Everything that enters a robot arm comes through one panel at the rear of its base, which is wired and tested on the bench before it closes the base to IP40. With zero at the panel's centre, the base offers a flat face 172 mm wide and 225 high round an opening of 142 × 190 mm. The panel holds two round sockets with M25 threads and bodies 36 mm across, an M12 socket, two M12 air unions, a 15-pin D-sub of shell size E and two RJ45 jacks, all but the unions and jacks fitted by hand-tightened plugs; the round threads of the sockets have a 1 mm flat. Inside it carries a 60 × 42 mm board on four M3 screws, two potted supplies on two M3 screws each, and two M4 earth connections that must meet bare metal. Annual need: 1,500.

A flat panel full of holes is laser work. I choose 3 mm steel DC01 because the M3 threads for sockets, board and supplies can then be cut straight into it, with six turns each and no loose nuts behind.

At 168 × 221 mm it overlaps the opening by 13 mm at the sides and 15.5 mm above and below. Eleven M4 screws round the edge hold it down. The holes for the three round sockets have a flat to match their threads, so the sockets cannot turn when a plug is tightened. The two large ones stand 39 mm apart, which leaves 3 mm between their bodies.

Each earth stud is pressed in from the outside and has a 14 mm spot face, 0.3 mm deep, on the inner side. These lands are masked when the plate is painted, so the cable rings meet bare steel.

The part in CadQuery (millimetres):

```python
"""Connector plate."""

from math import sqrt
import cadquery as cq


def grid(us, vs):
    return [(u, v) for u in us for v in vs]


def around(centre, spots):
    return [(centre[0] + u, centre[1] + v) for u, v in spots]


CLEARANCE = {3: 3.4, 4: 4.5, 5: 5.5, 6: 6.6}

REAR_PLATE = 3
REAR_PLATE_SCREWS = grid((-76.5, 76.5), (-101, -34, 34, 101)) + [(0, 101), (-26, -101), (26, -101)]  # M4

ROUND_SOCKETS = {"Power socket": ((-52, -10.5), 25), "Signal socket": ((-52, -49.5), 25), "Release socket": ((-52, -83), 12)}  # place and thread
SOCKET_FLAT = 1  # on each thread and in its hole, against turning
D_SUB_CUT_OUT, RJ45_CUT_OUT = (20.5, 11.4), (15.5, 13.5)  # IEC 60807 shell E; a panel jack to IEC 60603-7
REAR_SOCKETS = {"user": (55, -84), "sensor": (55, -65), "net": (55, -44)}
REAR_UNIONS = [(57, -22), (57, 1)]
SOCKET_SCREWS = [(-12.5, 0), (12.5, 0)]  # as on D-sub shell E
BATTERY_AT, BRAKE_SUPPLY_AT, CONVERTER_AT = (38, 70), (-42, 78), (-42, 48)
BATTERY_HOLES = grid((-26, 26), (-17, 17))
MODULE_SCREWS = [(-22, 0), (22, 0)]
EARTH_STUDS, EARTH_LAND = [(-30, 22), (-6, 22)], 0.3  # the inlet's earth and the strap to the base, each on a bare spot face

# M3 threads, through the plate
TAPPED = [
    *[point for spot in REAR_SOCKETS.values() for point in around(spot, SOCKET_SCREWS)],
    *around(BATTERY_AT, BATTERY_HOLES),
    *[point for place in (BRAKE_SUPPLY_AT, CONVERTER_AT) for point in around(place, MODULE_SCREWS)],
]

plate = (
    cq.Workplane("XY")
    .box(168, 221, REAR_PLATE, centered=(True, True, False))
    .edges("|Z")
    .fillet(4)
    .faces(">Z")
    .workplane(origin=(0, 0, 0))
    .tag("front")
    .pushPoints(REAR_PLATE_SCREWS)
    .hole(CLEARANCE[4])
    .workplaneFromTagged("front")
    .pushPoints(REAR_UNIONS)
    .hole(12.4)
    .workplaneFromTagged("front")
    .pushPoints(TAPPED)
    .hole(3)
    .workplaneFromTagged("front")
    .pushPoints(EARTH_STUDS)
    .hole(4)
)

# Round sockets, each hole with its flat
for (x, y), d in ROUND_SOCKETS.values():
    r = d / 2 + 0.2
    flat = r - SOCKET_FLAT
    half = sqrt(r**2 - flat**2)
    plate = plate.cut(
        cq.Workplane("XY")
        .moveTo(x + flat, y + half)
        .threePointArc((x - r, y), (x + flat, y - half))
        .close()
        .extrude(REAR_PLATE)
    )

# D-sub and RJ45 sockets
for use, (x, y) in REAR_SOCKETS.items():
    width, height = D_SUB_CUT_OUT if use == "user" else RJ45_CUT_OUT
    plate = plate.cut(
        cq.Workplane("XY")
        .box(width, height, REAR_PLATE, centered=(True, True, False))
        .edges("|Z")
        .fillet(1)
        .translate((x, y, 0))
    )

# Spot faces for the earth studs
plate = plate.cut(cq.Workplane("XY").pushPoints(EARTH_STUDS).circle(14 / 2).extrude(EARTH_LAND))

result = plate
```
